Each fibre module carries its type, serial number and laser class on its underside. That face slides into a metal cage with little clearance, many times over, so the marking must not be scraped.

The stainless cover has a recess for it. From the recess's centre, the opening measures 25.1 × 11.3 mm with 0.8 mm corner radii. Its walls slope, so the flat floor is 24.8 × 11.0 mm, and it lies 0.12 mm below the sliding face. The printed area should be at least 20 × 8 mm. The case reaches 70 °C. It is applied by hand after test, when the serial number is known, 300,000 times a year.

A serial number that is known only after test suits a printed label. I use self-adhesive polyester, which withstands 70 °C, die-cut from sheet.

Thickness matters most: at 0.10, adhesive included, the label lies 0.02 below the sliding face. At 22.7 × 9.5 it leaves about 1.0 at each end and 0.75 at each side of the flat floor, so a label placed slightly off by hand still doesn't climb the sloping wall. Corners of 0.5 radius are harder to lift than square ones.

The model, in OpenSCAD:

```openscad
// Label.

$fn = 96;

label_l = 22.7;
label_w = 9.5;
label_r = 0.5;
label_t = 0.1;

module label() {
    linear_extrude(label_t)
        offset(r = label_r)
            square([label_l - 2 * label_r, label_w - 2 * label_r], center = true);
}

label();
```
